This part holds a standard servo in a robot arm. Shoulder and elbow need a second support opposite the output; the wrist doesn't.

Datum: middle of the case's bottom, z toward the output, x along the case.
- Case 40 x 20 mm. The ears' undersides are at z 26.5, with 4.3 mm holes at x ±24.25, y ±5. Output axis: x -10, y 0 (x 10 at the wrist).
- The second support is an M3 screw on the output's axis, clamping a bearing stack that ends at z -4.9. A fork's cheek passes at z -6.5.
- The next arm part bolts to a face at y -14.5 by four M3 on a 10 mm square, centred at z 11 and x 5 or 15.
- Stall torque is 1.62 N m.
- The servo must come out without undoing that bolted face.

Three per arm, 3,000 a year.

Three faces are needed: under the ears, beside the case and behind it. One 2 mm sheet of 5052 gives all three with bends along x, and the side at +y stays open so that the servo slides out.

The base stands 2.5 mm off the case, just enough for a 2.4 mm screw head. It carries two rows of five 3.4 mm holes at 10 mm steps, so either bolting position fits. The back wall's outer face is at z -4.9, where the bearing stack ends. A clinch nut in a 4.2 mm hole takes the pivot screw. The wall has a second pivot place at x +10.

Two tabs, 8.7 mm wide, reach under the ears and clear the case by 0.3 mm. Stall torque puts 1.62 / 0.0485 = 33 N on each. Over the 6 mm from the tab down to the base that bends its strip to about 34 MPa. Holes near the bends are drilled afterwards in a jig.

The part in CadQuery (millimetres):

```python
"""Servo holder. In its servo's coordinates: base at -y, back wall under the case, a tab under each ear."""

from math import cos, radians, sin
import cadquery as cq

SHEET = 2
BEND_R = 2
M3_CLEAR = 3.4
M4_CLEAR = 4.5
PIVOT_HOLE = 3.2
SQUARE = 10  # four M3 on a square join bracket to bracket
HORN_PCD = 14
SHIM = 0.5
SERVO_W = 20
OUTPUT_X = -10
EAR_Z = 26.5
EAR_HOLES = [(x, y) for x in (-24.25, 24.25) for y in (-5, 5)]
HORN_Z = 45.5
U_INSIDE = 52
PIVOT_W = 4
PIVOT_FLANGE_T = 0.9
PIVOT_Z = HORN_Z - U_INSIDE - SHEET - PIVOT_FLANGE_T
WALL_Z = PIVOT_Z + PIVOT_W + SHIM
HOLDER_L, HOLDER_BASE, HOLDER_WALL, TAB_W = 58, 14.5, 27, 8.7
HOLDER_GRID_Z, HOLDER_GRID_X, HOLDER_LIGHT = 11, (-15, -5, 5, 15), 7
CLINCH_HOLE = 4.2


def polar(r, angle, about=(0, 0)):
    return about[0] + r * cos(radians(angle)), about[1] + r * sin(radians(angle))


def square(x=0, y=0):
    return [(x + a * SQUARE / 2, y + b * SQUARE / 2) for a in (-1, 1) for b in (-1, 1)]


def horn_holes(x=0, y=0, angles=(0, 90, 180, 270)):
    return [polar(HORN_PCD / 2, a, (x, y)) for a in angles]


OUTER_R = BEND_R + SHEET

holder = (
    cq.Workplane("YZ")
    .moveTo(SERVO_W / 2, EAR_Z)
    .lineTo(-HOLDER_BASE + OUTER_R, EAR_Z)
    .tangentArcPoint((-OUTER_R, -OUTER_R))
    .lineTo(-HOLDER_BASE, WALL_Z + OUTER_R)
    .tangentArcPoint((OUTER_R, -OUTER_R))
    .lineTo(HOLDER_WALL - HOLDER_BASE, WALL_Z)
    .lineTo(HOLDER_WALL - HOLDER_BASE, WALL_Z + SHEET)
    .lineTo(-HOLDER_BASE + OUTER_R, WALL_Z + SHEET)
    .tangentArcPoint((-BEND_R, BEND_R))
    .lineTo(-HOLDER_BASE + SHEET, EAR_Z - OUTER_R)
    .tangentArcPoint((BEND_R, BEND_R))
    .lineTo(SERVO_W / 2, EAR_Z - SHEET)
    .close()
    .extrude(HOLDER_L / 2, both=True)
)

# room for the case, with relief for the tabs' bends
case = cq.Workplane("XY", origin=(0, 0, EAR_Z - 2 * (BEND_R + SHEET) + 1)).box(
    HOLDER_L - 2 * TAB_W, 2 * HOLDER_WALL, EAR_Z, centered=(True, True, False)
)
holder = (
    holder.cut(case)
    .edges("|Z")
    .filter(lambda e: abs(e.Center().x) > HOLDER_L / 2 - 0.1 and e.Center().y > 0)
    .fillet(1.5)
)

ears = cq.Workplane("XY", origin=(0, 0, EAR_Z))
wall = cq.Workplane("XY", origin=(0, 0, WALL_Z))
base = cq.Workplane("XZ", origin=(0, -HOLDER_BASE, 0))

result = (
    holder
    .copyWorkplane(ears)
    .pushPoints(EAR_HOLES)
    .circle(M4_CLEAR / 2)
    .cutBlind(-SHEET)
    .copyWorkplane(wall)
    .pushPoints([(OUTPUT_X, 0), (-OUTPUT_X, 0)])
    .circle(CLINCH_HOLE / 2)
    .cutBlind(SHEET)
    .copyWorkplane(wall)
    .pushPoints([*horn_holes(OUTPUT_X), *horn_holes(-OUTPUT_X)])
    .circle(PIVOT_HOLE / 2)
    .cutBlind(SHEET)
    .copyWorkplane(base)
    .pushPoints(sorted({c for x in HOLDER_GRID_X for c in square(x, HOLDER_GRID_Z)}))
    .circle(M3_CLEAR / 2)
    .cutBlind(-SHEET)
    .copyWorkplane(base)
    .pushPoints([(x, HOLDER_GRID_Z) for x in HOLDER_GRID_X])
    .circle(HOLDER_LIGHT / 2)
    .cutBlind(-SHEET)
)
```
